When a child lets go of the stick, a toy car's steering must return to straight ahead. One spring does this for both directions.

Datum: the steering shaft's axis, in mm.

- The shaft is 6.5 across where the spring sits. Plates close the space at both ends, 5.55 apart.
- Two lugs stand side by side on one radius, each 6.9 wide across it and as long as the space. One, at 4.7 to 6.3 from the axis, turns with the steering. The other, at 7.7 to 9.3, stays still while the car steers; a trim knob sets it up to 5.5° to either side.
- The spring must hold the lugs in line, without free play.
- Torque: at least 40 N mm as soon as the lugs part, and at most 60 N mm at 20.4°, the same both ways.
- Walls and posts leave a radius of 6.9 round the axis. On the lugs' side there is room to 11.
- It sees many thousands of turns to full lock, lightly greased.
- 100,000 a year.

The spring has to start at 40 N mm and gain less than 20 over the next 20°. That calls for a soft coil, wound up well before it is fitted.

I take 0.8 mm spring wire in 5.1 turns of 8 mm mean diameter. Its rate is E·I/L = 206,000 × 0.020 / 135 = 31 N mm per radian, or 0.54 per degree. Wound up by about 85° when fitted, it gives about 45 N mm at centre and 56 at lock. The bending stress there is 32 × 56 / (π × 0.8³) = 1,100 MPa, and more inside the tight bends, so its life is to be tested. With the trim at its end the lugs part by up to 26°, which makes 59 N mm and 1,170 MPa.

Two parallel legs straddle both lugs and press on their sides, which takes up the play. The coil's ends cross before they bend out. Whichever leg the moving lug pushes away, the coil winds tighter, so both directions feel alike.

The inside is 7.2 mm across and still 7.1 at lock, so the coil never grips the shaft. It does lean on it, as the two lugs press on the legs at different radii. The coil is 5.3 mm long, and the legs reach 9.8 mm, just past the outer lug.

The model, in CadQuery:

```python
"""Centring spring. A left-hand coil whose ends cross and bend out into two legs; these straddle the two lugs, and a plate at each end shuts it in.

Z is the steering shaft's axis, and the legs point to -Y. Drawn as fitted, wound up by 85°: free, it has 4.9 turns of 8.4 mm mean diameter, and its legs cross at 85°.
"""

from math import asin, cos, degrees, radians, sin
import cadquery as cq

def polar(r, angle, centre=(0, 0)):
    return centre[0] + r * cos(radians(angle)), centre[1] + r * sin(radians(angle))


CENTRING_WIRE = 0.8
CENTRING_R = 4
CENTRING_TURNS = 5
CENTRING_RISE = 4.5
CENTRING_LEG, CENTRING_SPREAD, CENTRING_KNEE = 9.8, 3.8, 1.6  # its legs: their reach, their distance from the middle and the radius of their bends
CENTRING_CROSS = degrees(asin((CENTRING_SPREAD - CENTRING_KNEE) / (CENTRING_R + CENTRING_KNEE)))  # each end of the coil runs so far past the middle
CENTRING_WRAP = 360 * CENTRING_TURNS + 2 * CENTRING_CROSS
CENTRING_PITCH = CENTRING_RISE * 360 / CENTRING_WRAP

knee = polar(CENTRING_R + CENTRING_KNEE, CENTRING_CROSS - 90)[1]
coil = cq.Wire.makeHelix(CENTRING_PITCH, CENTRING_RISE, CENTRING_R, lefthand=True).rotate(
    cq.Vector(0, 0, 0), cq.Vector(0, 0, 1), CENTRING_CROSS - 90
)
start = (*polar(CENTRING_R, CENTRING_CROSS - 90), 0)
spring = (
    cq.Workplane(cq.Plane(origin=start, xDir=start, normal=coil.tangentAt(0)))
    .circle(CENTRING_WIRE / 2)
    .sweep(coil, isFrenet=True)
)
turn = 90 + CENTRING_CROSS + 2
for side, z in ((1, 0), (-1, CENTRING_RISE)):
    tip = (side * CENTRING_SPREAD, -CENTRING_LEG, z)
    centre = (side * (CENTRING_SPREAD - CENTRING_KNEE), knee)
    path = (
        cq.Workplane("XY", origin=(0, 0, z))
        .moveTo(side * CENTRING_SPREAD, -CENTRING_LEG)
        .lineTo(side * CENTRING_SPREAD, knee)
        .threePointArc(
            polar(CENTRING_KNEE, 90 + side * (turn / 2 - 90), centre),
            polar(CENTRING_KNEE, 90 + side * (turn - 90), centre),
        )
        .wire()
    )
    leg = cq.Workplane("ZX", origin=tip).circle(CENTRING_WIRE / 2 - 0.01).sweep(path)
    spring = spring.union(leg)

result = spring
```
